Design the shoe for the right landing leg of a 16.5 kg vertical-landing drone. It protects the leg's end and lets it slide on grass or gravel.

- Datum: the ground point under the middle of the leg's end; x aft, y outboard, z up.
- The leg is a painted aluminium strip 6 mm thick. Its end is 14 mm wide, centred 8.5 mm above the ground and cut square. The strip rises inboard at 59° to the ground and widens to 14.6 mm over the first 7 mm.
- The leg is straight for only 6 mm, then curves gently.
- Worst landing: 243 N upward on this foot.
- Wet ground, 0 to 40 °C.
- Quantity: 120 a year.

Grass and gravel ask for a skid, and the sloping leg asks for a tilted socket. Powder printing in PA12 gives both in one piece, and the nylon is tough enough to be scraped along; it is painted afterwards.

The skid is 40 mm long, 14 ahead of the leg's middle and 26 behind it, with a blunt nose and a pointed tail. It is round in section, 15 mm at its widest, and cut flat below for a sole about 10 mm wide. Both ends stand 3.5 mm off the ground so that they ride over stalks.

The socket is 15.2 x 6.4 mm, which leaves glue room round the widening strip, and 7 mm deep, so it hardly enters the curve. Its walls are 1.65 and 1.8 mm thick. Under the leg's end lies nearly 7 mm of nylon; of the 243 N, 208 N run along the sloping leg and press it with 2.5 MPa on 14 x 6 mm. The other 125 N push across the strip, against the socket's wall below it: on average 1.3 MPa on 14 x 7 mm.

The part in build123d (millimetres):

```python
"""Right foot."""

import math
from functools import cache
from build123d import *

BOND = 0.1  # glue line
BELLY_Z = 160
BOW_THICK = 6
BOW_WIDE = (29, 14)
BOW_FLAT = 62
BOW_BENDS, BOW_STRAIGHT = ((36, 38), (478, 21)), 6  # inner radius and angle; a straight follows each
BOW_TOP = BELLY_Z - BOND
FOOT_LONG, FOOT_R = 40, 7.5
CUT = Mode.SUBTRACT


def pad(size, corner, z0, z1, at=(0, 0), mode=Mode.ADD, frame=Location()):
    """A rectangle with round corners, from z0 to z1."""
    with BuildSketch(Plane(frame * Pos(*at, z0))) as outline:
        RectangleRounded(*size[:2], corner)
    extrude(outline.sketch, z1 - z0, mode=mode)


def bow_line(depth):
    """Points (y, z) and slopes along the right leg, so far above its underside: start, middle and end of each bend, then the leg's end."""
    y, z, slope, points = BOW_FLAT, BOW_TOP - BOW_THICK + depth, 0, []
    for radius, angle in BOW_BENDS:
        r, turns = radius + depth, [slope + math.radians(angle) * k / 2 for k in range(3)]
        points += [(y + r * (math.sin(a) - math.sin(slope)), z + r * (math.cos(a) - math.cos(slope)), a) for a in turns]
        slope = turns[-1]
        y, z = points[-1][0] + BOW_STRAIGHT * math.cos(slope), points[-1][1] - BOW_STRAIGHT * math.sin(slope)
    return points + [(y, z, slope)]


@cache
def make_right_foot():
    """A skid, blunt in front and pointed behind; its origin is on the floor under the leg's end."""
    _, z, slope = bow_line(BOW_THICK / 2)[-1]
    leg = Location((0, 0, z), (90 - math.degrees(slope), 0, 0))
    with BuildPart() as foot:
        with BuildSketch(Plane.XY.offset(FOOT_R - 2)):
            with BuildLine():
                Spline((-14, 2), (-9, FOOT_R - 1), (2, FOOT_R), (15, 5.5), (FOOT_LONG - 14, 2))
                Polyline((-14, 2), (-14, 0), (FOOT_LONG - 14, 0), (FOOT_LONG - 14, 2))
            make_face()
        revolve(axis=Axis((0, 0, FOOT_R - 2), (1, 0, 0)))
        split(bisect_by=Plane.XY)
        pad((BOW_WIDE[1] + 4.5, BOW_THICK + 4), 2.5, -5, BOW_STRAIGHT + 1, frame=leg)
        pad((BOW_WIDE[1] + 1.2, BOW_THICK + 0.4), 0.2, -BOND, 12, mode=CUT, frame=leg)
    return foot.part


result = make_right_foot()
```
